Please design the middle link of a robot thumb, between two parallel joints 43 mm apart. Datum: the lower joint, x its axis, z toward the tip, palm side −y.

Lower joint: a 2.99 mm pin must turn with the link. Shims bear on the link at x ±6.3. The base's fixed drum fills x −4.4 to −1.8 at radius 4.9. The base's ears, of radius 6.7, stand outside x ±6.6; between them a bridge fills y 5.6 to 13.5 at z 1.8 to 4. Behind the axis the ears end square at z 7, and stop the straight link there. A 0.55 mm tendon comes in level from the back, 6.9 mm below the axis at x 2.9, with 36 N to use; it ends in an eye round a 2 x 12 mm dowel and must be replaceable. Spring legs of 0.5 mm, at y 4.5, point up at x 1.0 and down from the upper joint at x 0.5.

Upper joint: two flanged bushes, 6 mm outside, flanges 7.2 x 0.6, with outer faces at x ±6.3. The tip's drum turns between them, and its ears, of radius 6.5, outside x ±6.6. This joint bends 100° too; the tip's own palm side is cut back for 39° of that. A cord crosses from radius 4.3 behind the lower axis (x −3.1) to radius 4.3 in front of the upper one (x −2).

Full grip asks 220 N mm at the lower joint, which bends 100°. Five a year.

The tendon's height sets its arm. I give the link a grooved sector with the cord at 7 mm, so 36 N makes about 250 N mm against the 220 needed. The sector covers a quarter turn and runs on up the palm side to the dowel at z 13. A pocket there, open to the palm, leaves room for eye and knot. It reaches 1 mm behind the dowel, so a new tendon can be passed round the pin where it stands.

With a sector, offset cheeks and a slanting cord hole, five pieces a year are best printed in PA12. The body is 19 x 16 mm with 6.5 mm corners. Below it, one cheek stands on each side of the base's drum, bored 2.9 mm to grip the pin.

At the upper joint a bore of 5.95 mm, reamed right through, keeps both bushes in line, and recesses take their flanges. The crossed cord has a straight 2 mm hole from back to front, and the spring legs have straight 0.8 mm holes. A drill clears them all of powder.

The model, in CadQuery:

```python
"""Thumb link."""

import math
import cadquery as cq

THUMB_L = 43
LINK_W = 19
SHELL_R = 6.5
LINK_T = 16
END_RANGE = 78
THUMB_RANGE = 100
BARREL_R, GAP, LEAD_IN = 6.5, 0.3, 0.3
CHEEK = (3.6, 6.3)  # the leaves that hold a joint's bearings, from the middle outward
SENSOR_PIN_HOLE = 2.9  # grips the plain pin that turns an angle sensor
FLANGE_T = 0.6
RECESS_D = 7.6
SEAT_HOLE = 5.95
TIP_CORD_X = 2
DRUM_GROOVE = 1
CORD_D = 0.55
ANCHOR_HOLE = 1.95
ANCHOR_Y = 4.5
ANCHOR_Z = 13
THUMB_ANCHOR_X = 6.9
EYE_POCKET_W, EYE_POCKET_Y, EYE_POCKET_Z = 3, 2.5, (8.5, 15.5)  # room for eye and knot
LEAD_WAY = 2
JOINT_SPRING = (0.5, 4.5, 4, 35, 9)
COIL_GAP, LEG_PLAY = 0.05, 0.3
END_SPRING_X = -1.6
BASE_END = 7
THUMB_BARREL_R = 5.2
THUMB_CHEEKS = [(-CHEEK[1], -4.7), (1.6, CHEEK[1])]
THUMB_ARM, THUMB_SECTOR, SECTOR_RIM = 7, (THUMB_CHEEKS[1][0], 4.2), 0.3  # the flexor's sector on the thumb link
THUMB_CORD_X = sum(THUMB_SECTOR) / 2
THUMB_DRUM_R = 4.3
BASE_DRUM = (THUMB_CHEEKS[0][1] + GAP, -1.8)
THUMB_SLOTS, THUMB_SLOT_Y = [((4, 7.5), (36, 38.5)), ((-0.5, 4.5), (41, THUMB_L))], 5.5  # x and z of two notches in the link's back, and the y of their floors
THUMB_SPRING_X = (BASE_DRUM[1] + THUMB_SECTOR[0]) / 2
Z = cq.Vector(0, 0, 1)


def sin(angle):
    return math.sin(math.radians(angle))


def cos(angle):
    return math.cos(math.radians(angle))


def tan(angle):
    return math.tan(math.radians(angle))


def both(leaf):
    """A span along x and its mirror image."""
    return [(-leaf[1], -leaf[0]), leaf]


def rod(start, end, d):
    way = cq.Vector(end) - cq.Vector(start)
    return cq.Workplane(cq.Plane(origin=start, normal=way)).circle(d / 2).extrude(way.Length)


def block(xs, ys, zs):
    return cq.Workplane(origin=(sum(xs) / 2, sum(ys) / 2, sum(zs) / 2)).box(
        abs(xs[1] - xs[0]), abs(ys[1] - ys[0]), abs(zs[1] - zs[0])
    )


def side_plane(x):
    """For side profiles, drawn in y and z."""
    return cq.Workplane("YZ", origin=(x, 0, 0))


def joint_end(z, way, wedge, leaves):
    """What is cut from a link's end at z (way: 1 its far end, -1 its near end). The back is left square and stops the straight joint; the palm side
    is cut back by wedge and stops the bent one. leaves: the link's own barrels (span, radius); between them is room for the other link's."""
    edge = LINK_W
    corners = [(0, z), (edge, z), (edge, z + way * edge), (-edge, z + way * edge), (-edge, z - way * edge * tan(wedge))]
    waste = side_plane(-edge).polyline(corners).close().extrude(2 * edge)
    ends = [-edge, *[x for span, _ in leaves for x in span], edge]
    for x0, x1 in zip(ends[::2], ends[1::2]):
        if x1 > x0:
            waste = waste.union(rod((x0, 0, z), (x1, 0, z), 2 * (BARREL_R + GAP)))
    for (x0, x1), radius in leaves:
        waste = waste.cut(rod((x0, 0, z), (x1, 0, z), 2 * radius))
    return waste


def spring_rise(spring):
    return spring[2] * (spring[0] + COIL_GAP)


def leg_way(spring, x, z, way):
    """Start, end and diameter of the hole for the leg of a spring at x and z: way is 1 for the leg in the farther link."""
    start = cq.Vector(x + way * spring_rise(spring) / 2, spring[1], z)
    return start, start + Z * (way * (spring[4] + 0.5)), spring[0] + LEG_PLAY


THUMB_CROSS = math.degrees(math.asin(2 * THUMB_DRUM_R / THUMB_L))
BASE_CORD_X = sum(BASE_DRUM) / 2
THUMB_CORD = [
    cq.Vector(x, way * THUMB_DRUM_R * cos(THUMB_CROSS), z + way * THUMB_DRUM_R * sin(THUMB_CROSS))
    for x, way, z in ((BASE_CORD_X, 1, 0), (-TIP_CORD_X, -1, THUMB_L))
]
THUMB_ANCHOR = (THUMB_ANCHOR_X, -ANCHOR_Y, ANCHOR_Z)
ANCHOR_LEAN = math.degrees(math.atan((THUMB_ARM - ANCHOR_Y) / ANCHOR_Z))  # of the thumb's flexor from the sector to its pin

THUMB_LINK_HOLES = [
    leg_way(JOINT_SPRING, THUMB_SPRING_X, 0, 1),
    leg_way(JOINT_SPRING, -END_SPRING_X, THUMB_L, -1),
    (*THUMB_CORD, LEAD_WAY),
]


def sector(radius, span):
    """The tendon's way round a quarter of the lower joint and up the palm side."""
    return (
        side_plane(span[0])
        .moveTo(0, 0)
        .lineTo(0, -radius)
        .threePointArc((-radius * cos(45), -radius * sin(45)), (-radius, 0))
        .lineTo(-radius, ANCHOR_Z)
        .lineTo(0, ANCHOR_Z)
        .close()
        .extrude(span[1] - span[0])
    )


link = (
    cq.Workplane(origin=(0, 0, BASE_END))
    .box(LINK_W, LINK_T, THUMB_L + BARREL_R - BASE_END, centered=(True, True, False))
    .edges("|Z")
    .fillet(SHELL_R)
)
link = link.cut(joint_end(THUMB_L, 1, THUMB_RANGE - END_RANGE / 2, [(span, BARREL_R) for span in both(CHEEK)]))

for x0, x1 in THUMB_CHEEKS:
    cheek = (
        side_plane(x0)
        .moveTo(THUMB_BARREL_R, 0)
        .lineTo(THUMB_BARREL_R, BASE_END)
        .lineTo(-THUMB_BARREL_R, BASE_END)
        .lineTo(-THUMB_BARREL_R, 0)
        .threePointArc((0, -THUMB_BARREL_R), (THUMB_BARREL_R, 0))
        .close()
        .extrude(x1 - x0)
    )
    link = link.union(cheek)

link = link.union(sector(THUMB_ARM + SECTOR_RIM, THUMB_SECTOR))
root = THUMB_ARM - CORD_D / 2
groove_span = (THUMB_CORD_X - DRUM_GROOVE / 2, THUMB_CORD_X + DRUM_GROOVE / 2)
groove = (
    sector(LINK_T, groove_span)
    .cut(side_plane(groove_span[0]).circle(root).extrude(DRUM_GROOVE))
    .cut(
        side_plane(groove_span[0])
        .polyline([
            (0, 0),
            (-root * cos(ANCHOR_LEAN), root * sin(ANCHOR_LEAN)),
            (CORD_D / 2 - ANCHOR_Y, ANCHOR_Z),
            (0, ANCHOR_Z),
        ])
        .close()
        .extrude(DRUM_GROOVE)
    )
)
link = link.cut(groove)

link = link.cut(rod((-LINK_W / 2, -ANCHOR_Y, ANCHOR_Z), THUMB_ANCHOR, ANCHOR_HOLE))
# The eye pocket opens to the palm side.
link = link.cut(
    block((THUMB_CORD_X - EYE_POCKET_W / 2, THUMB_CORD_X + EYE_POCKET_W / 2), (-EYE_POCKET_Y, -LINK_T), EYE_POCKET_Z)
)
for xs, zs in THUMB_SLOTS:
    link = link.cut(block(xs, (THUMB_SLOT_Y, LINK_T), zs))

link = link.cut(rod((-LINK_W, 0, 0), (LINK_W, 0, 0), SENSOR_PIN_HOLE))
lead_in = cq.Solid.makeCone(
    SENSOR_PIN_HOLE / 2 + LEAD_IN, SENSOR_PIN_HOLE / 2, LEAD_IN, cq.Vector(CHEEK[1], 0, 0), cq.Vector(-1, 0, 0)
)
link = link.cut(cq.Workplane(obj=lead_in))

# Two seats in line, with recesses for the flanges in the outer faces.
link = link.cut(rod((-CHEEK[1], 0, THUMB_L), (CHEEK[1], 0, THUMB_L), SEAT_HOLE))
for x in (-CHEEK[1], CHEEK[1]):
    link = link.cut(rod((x, 0, THUMB_L), (x - math.copysign(FLANGE_T, x), 0, THUMB_L), RECESS_D))

for start, end, d in THUMB_LINK_HOLES:
    link = link.cut(rod(start, end, d))

result = link
```
